Design the shaft of a 100 W servo motor. Stations are from the mounting face, rearward positive.
- Output: plain 8 h6, from -25 to -3.5 mm, for a clamped coupling.
- A bonded collar, bore 8.03 mm, sits from -3.5 to 0.
- Two ball bearings, bore 8 mm and 7 mm wide, start at 0 and at 50; their inner rings are pressed on.
- Rotor core, bore 10 mm, from 10.75 to 43.75, pressed on. A 3 mm ring, bore 10.1 mm, lies at each end of it; the rear one needs a stop.
- Encoder hub, bore 5 mm, from 57 back. Its M2 set screw is at 64.5, and a magnet in the hub starts at 69.4.
- Loads: 88 N sideways and 59 N along at the tip; 0.95 N m peak; 3000 r/min, with short runs at 4500.
- The encoder needs both bearings and hub to run true.
- 60,000 a year.

Everything is threaded on from the two ends, so the diameters rise toward one thick place: 11.5 mm, between 46.75 and 50 mm. Its front face stops the rotor stack and its rear face the rear bearing. The front bearing stops on the 10 mm step at station 7.

C45 is turned, then ground between centre holes at both ends, which puts all seats on one axis. Bearing seats are 8.005 mm (k5), the rotor's seat 10.025 mm (s5). Undercuts 1 mm wide and 0.2 mm deep at the shoulders let the wheel run out and the rings sit square.

The weakest section is the 7.6 mm undercut at the rear end of the front bearing's seat. The tip load puts 2380 N mm on it; over 43 mm³ that is 55 MPa, low for C45 even with the notch.

The 4.98 mm stub ends at 68.9, clear of the magnet. A flat 4 mm long at 64.5 takes the set screw, so its burr can't jam the hub.

CAD program (CadQuery, mm):

```python
"""Shaft."""

import cadquery as cq

SHAFT_D, SHAFT_OUT = 8, 25
LEAD_IN = 0.3
JOINT_AT = 50
BEARING, FRONT_BEARING_AT, REAR_BEARING_AT = (8, 22, 7, 12.5, 13), 0, JOINT_AT
SHEETS = 90
SHEET_T = 0.35
STACK_AT, STACK_L = 11.5, SHEETS * SHEET_T
ROTOR_L = 33
ROTOR_BORE = 10
ROTOR_AT = STACK_AT - (ROTOR_L - STACK_L) / 2
BALANCE_T = 3
COLLAR_L = 3.5
HUB_AT, STUB_D, STUB_END_AT = REAR_BEARING_AT + BEARING[2], 5, 68.9  # the hub stops on the rear bearing's inner ring
SHOULDER_AT = ROTOR_AT + ROTOR_L + BALANCE_T
SHAFT_STEPS = [  # diameter, and the station where it ends
    (SHAFT_D - 0.005, FRONT_BEARING_AT - COLLAR_L),  # h6
    (BEARING[0] + 0.005, FRONT_BEARING_AT + BEARING[2]),  # k5
    (ROTOR_BORE + 0.025, SHOULDER_AT),  # s5
    (11.5, REAR_BEARING_AT),
    (BEARING[0] + 0.005, HUB_AT - 0.3),  # k5
    (STUB_D - 0.02, STUB_END_AT),
]
STUB_FLAT, STUB_FLAT_L = 2.15, 4  # for the set screw
TIP_CHAMFER, UNDERCUT_W, UNDERCUT_H = 0.5, 1, 0.2
CENTRES = [(3.35, 1.6, 3.5), (2.1, 1, 2.2)]  # DIN 332 A: mouth, pilot, depth
SET_SCREW_Z = 7.5


def shaft_profile():
    """Radius and station along the shaft, from its tip to the encoder stub, with a lead-in on most steps."""
    points, start = [], -SHAFT_OUT
    thickest = SHAFT_STEPS.index(max(SHAFT_STEPS))
    for k, (d, end) in enumerate(SHAFT_STEPS):
        r, edge = d / 2, LEAD_IN if k else TIP_CHAMFER
        points += [(r - edge, start), (r, start + edge)] if k in (0, 2) else [(r, start)]
        points += [(r, end - LEAD_IN), (r - LEAD_IN, end)] if k > thickest else [(r, end)]
        start = end
    return points


UNDERCUTS = [*[(d, end - UNDERCUT_W) for d, end in SHAFT_STEPS[1:3]], (SHAFT_STEPS[4][0], REAR_BEARING_AT)]  # seat, station


def make_shaft():
    shaft = (
        cq.Workplane("XZ")
        .polyline([(0, -SHAFT_OUT), *shaft_profile(), (0, STUB_END_AT)])
        .close()
        .revolve(360, (0, 0, 0), (0, 1, 0))
    )
    for d, z in UNDERCUTS:
        r = d / 2 - UNDERCUT_H
        shaft = shaft.cut(cq.Workplane("XY", origin=(0, 0, z)).circle(r + 1).circle(r).extrude(UNDERCUT_W))
    for end, (mouth, pilot, depth) in zip(("<Z", ">Z"), CENTRES):
        shaft = shaft.faces(end).workplane(origin=(0, 0, 0)).cskHole(pilot, mouth, 60, depth)
    flat = cq.Workplane("XY", origin=(0, STUB_FLAT, HUB_AT + SET_SCREW_Z)).box(
        STUB_D, 1, STUB_FLAT_L, centered=(True, False, True)
    )
    return shaft.cut(flat)


result = make_shaft()
```
